Between the shoulder and the elbow of a six-axis robot arm lies one straight link, and its job is to be stiff without loading the shoulder joint, which works near its limit. End flanges are given: each has a spigot of 77.94 mm diameter and 20 mm length, with four M4 cross threads halfway along it, and the two shoulders are 526 mm apart. At its shoulder the root flange is 113 mm across and the elbow flange 93 mm; the link shouldn't stand out past either. The shoulder joint holds 281 N m in lasting use and gives 411 N m at peak, all of it as bending at the root. A few thin wires run inside. Sixty a year are needed, in a dusty hall.

Bending is greatest at the root and falls toward the elbow, so the outside tapers from 108 mm to 86 mm over the first 330 mm and runs straight from there. I turn it from seamless 6061-T6 tube and keep the 76.2 mm bore as it comes, except for a 78 mm seat, 21 mm deep, in each end. Boring out the thick root would save some weight, but costs stiffness and a long boring cut.

A groove 2 mm wide and 0.6 deep marks the end of the taper. There the wall is 4.3 mm, and even the whole 411 N m would give only 411,000 / 20,800 = 20 MPa. Stiffness matters more: with 281 N m along its full length the thin section would bend less than 0.6 mm.

The spigots are bonded with 0.06 mm of play for the adhesive. Four countersunk M4 holes at each end, 10 mm in, hold them as well.

The part in FreeCAD (millimetres):

```python
"""Upper tube."""

import FreeCAD as App
import Part
from FreeCAD import Vector
from math import cos, radians, sin

CLEAR = {2: 2.4, 2.5: 2.9, 3: 3.4, 4: 4.5, 5: 5.5, 6: 6.6, 8: 9}
SINK = 2.24  # ISO 10642 head, in diameters
LEAD_IN = 0.5

LARGE = dict(port_x=68, mouth_z=12)
MEDIUM = dict(port_x=56, mouth_z=10)
UPPER_ARM = 680
COLLAR, TUBE_SPIGOT = 4, 20
TUBE_SEAM, TUBE_SEAM_DEPTH = 2, 0.6  # the ring where a tube's taper ends
TUBE_SCREW_ANGLES = (45, 135, 225, 315)
UPPER_TUBE = UPPER_ARM - sum(j["port_x"] + j["mouth_z"] + COLLAR for j in (LARGE, MEDIUM))
UPPER_ROOT_R, UPPER_TIP_R, UPPER_TAPER = 54, 43, 330
UPPER_BORE, UPPER_SEAT = 76.2, 78


def polar(radius, angle, z=0):
    return Vector(radius * cos(radians(angle)), radius * sin(radians(angle)), z)


def half_section(*corners):
    """A turned piece's outline, as (radius, z) corners."""
    points = [Vector(r, 0, z) for r, z in corners]
    return Part.Face(Part.makePolygon(points + points[:1]))


def ring_section(inner, outer, z0, z1):
    return half_section((inner, z0), (outer, z0), (outer, z1), (inner, z1))


def turned(section):
    return section.revolve(Vector(0, 0, 0), Vector(0, 0, 1), 360)


def radial(radius, z):
    return [(polar(radius, angle, z), polar(1, angle)) for angle in TUBE_SCREW_ANGLES]


def upper_tube_screws():
    return radial(UPPER_ROOT_R - 0.7, TUBE_SPIGOT / 2), radial(UPPER_TIP_R - 0.3, UPPER_TUBE - TUBE_SPIGOT / 2)


def sunk_in_tube(places):
    depth = SINK * 2 - 1
    tools = []
    for point, way in places:
        tools.append(Part.makeCylinder(CLEAR[4] / 2, 20, point, way * -1))
        tools.append(Part.makeCone(2, SINK * 2 + 1, depth, point + way * (1 - depth), way))
    return tools


def tube_seam(radius, z):
    return turned(ring_section(radius - TUBE_SEAM_DEPTH, radius + 1, z - TUBE_SEAM / 2, z + TUBE_SEAM / 2))


def make_upper_tube():
    seat, bore, depth = UPPER_SEAT / 2, UPPER_BORE / 2, TUBE_SPIGOT + 1
    part = turned(half_section(
        (seat + LEAD_IN, 0), (UPPER_ROOT_R, 0), (UPPER_TIP_R, UPPER_TAPER), (UPPER_TIP_R, UPPER_TUBE), (seat + LEAD_IN, UPPER_TUBE),
        (seat, UPPER_TUBE - LEAD_IN), (seat, UPPER_TUBE - depth), (bore, UPPER_TUBE - depth), (bore, depth), (seat, depth), (seat, LEAD_IN)))
    part = part.cut(tube_seam(UPPER_TIP_R, UPPER_TAPER))
    for places in upper_tube_screws():
        for tool in sunk_in_tube(places):
            part = part.cut(tool)
    return part


result = make_upper_tube()
Part.show(result)
```
